- Passes up to 0.58 N m from a brake's friction disc to a motor shaft.
- Datum: a shoulder on the shaft, 8.5 mm across; positions run toward the shaft's front end.
- Shaft: 7 mm from the datum on, with a 2 x 2 x 8 mm parallel key centred at 4.65 mm. The key's top is 4.3 mm from the axis.
- A spacer ring, 10 mm outside, closes the space at 9.3 mm and holds the hub against the shoulder.
- Friction disc: 12.2 mm square hole with 1 mm corner radii, lying from -0.75 to 3.3 mm. It is put on from the front, after the hub, and must slide freely.
- A fixed plate with a 23 mm bore surrounds the hub.
- Dry; up to 2,250 rpm.
- 5,000 a year.

A square is the simplest form that turns a disc and still lets it slide. The hub starts as 12 mm square bar in free-cutting steel 11SMnPb30. Its corners are turned to 16 mm, which keeps them out of the rounded corners of the disc's hole. The bore is 7.03 mm and the keyway is broached.

The length is 9.3 mm, so shoulder and spacer hold the hub with no screw. The front 2.75 mm is a cone from 16 down to 10.5 mm. It runs below the flats and leads the loose disc onto the square; the disc works well behind it.

The keyway reaches 4.5 mm from the axis, 0.2 mm above the key, and leaves 1.5 mm of steel under the flat. At 0.58 N m the key's side carries 580 / 3.5 = 166 N over about 0.8 x 6 mm, or 35 MPa.

CAD program (FreeCAD, mm):

```python
"""Brake hub."""

import FreeCAD as App
import Part
from FreeCAD import Vector

EDGE = 0.3  # broken edge
BODY_L = 376.5
OUTBOARD_BEARING = (7, 19, 6)
BOSS_H = 9
BOX_Y = BODY_L + BOSS_H
CASE_L = 44
CASE_Y = BOX_Y - CASE_L
FRONT_SPIGOT_L = 2
OUTBOARD_Y = BOX_Y - OUTBOARD_BEARING[2]
MAGNET_L = 20
POLE_Y = CASE_Y + FRONT_SPIGOT_L + MAGNET_L
BRAKE_GAP = 0.15
PLATE_T = 2.8
POST_L = 7
DISC_T = POST_L - PLATE_T - BRAKE_GAP
DISC_Y = POLE_Y + POST_L - DISC_T
HUB_D = 16
HUB_AF = 12
HUB_NOSE_D = 10.5
HUB_BORE = 7.03
HUB_CLEAR = 0.75
HUB_SPACER_L = 3
HUB_Y = DISC_Y + HUB_CLEAR  # the hub lies between a shoulder of the shaft and the outboard bearing's spacer
HUB_L = OUTBOARD_Y - HUB_SPACER_L - HUB_Y
KEY_W = 2
KEY_WAY = 1


def chamfered(corners):
    """The (diameter, z) points of an outline, with 45 degree chamfers at the corners that name one."""
    points = []
    for k, (d, z, *size) in enumerate(corners):
        if not size:
            points.append((d, z))
            continue
        for nd, nz, *_ in (corners[k - 1], corners[k + 1]):
            run = max(abs(nd - d) / 2, abs(nz - z))
            points.append((round(d + (nd - d) * size[0] / run, 3), round(z + (nz - z) * size[0] / run, 3)))
    return points


def sleeve(outside, inside=None):
    """Outer and inner outline of a turned piece, with their end chamfers worked out against each other."""
    inside = inside or [(0, outside[0][1]), (0, outside[-1][1])]
    return chamfered([inside[0][:2], *outside, inside[-1][:2]])[1:-1], chamfered([outside[0][:2], *inside, outside[-1][:2]])[1:-1]


def hub_outline():
    """The cone runs down past the flats of the square, and leads the friction disc on."""
    cone = HUB_L - (HUB_D - HUB_NOSE_D) / 2
    return sleeve([(HUB_D, 0, EDGE), (HUB_D, cone), (HUB_NOSE_D, HUB_L)], [(HUB_BORE, 0, 0.2), (HUB_BORE, HUB_L)])


KEY_TOP = OUTBOARD_BEARING[0] / 2 + KEY_WAY


def half_section(outside, inside=()):
    points = [Vector(d / 2, 0, z) for d, z in [*outside, *reversed(inside)]]
    return Part.Face(Part.makePolygon(points + points[:1]))


hub = half_section(*hub_outline()).revolve(Vector(0, 0, 0), Vector(0, 0, 1), 360)
square = Part.makeBox(HUB_AF, HUB_AF, HUB_L, Vector(-HUB_AF / 2, -HUB_AF / 2, 0))
key_way = Part.makeBox(KEY_TOP, KEY_W, HUB_L, Vector(0, -KEY_W / 2, 0))
hub = hub.common(square.cut(key_way)).removeSplitter()

result = hub
Part.show(result)
```
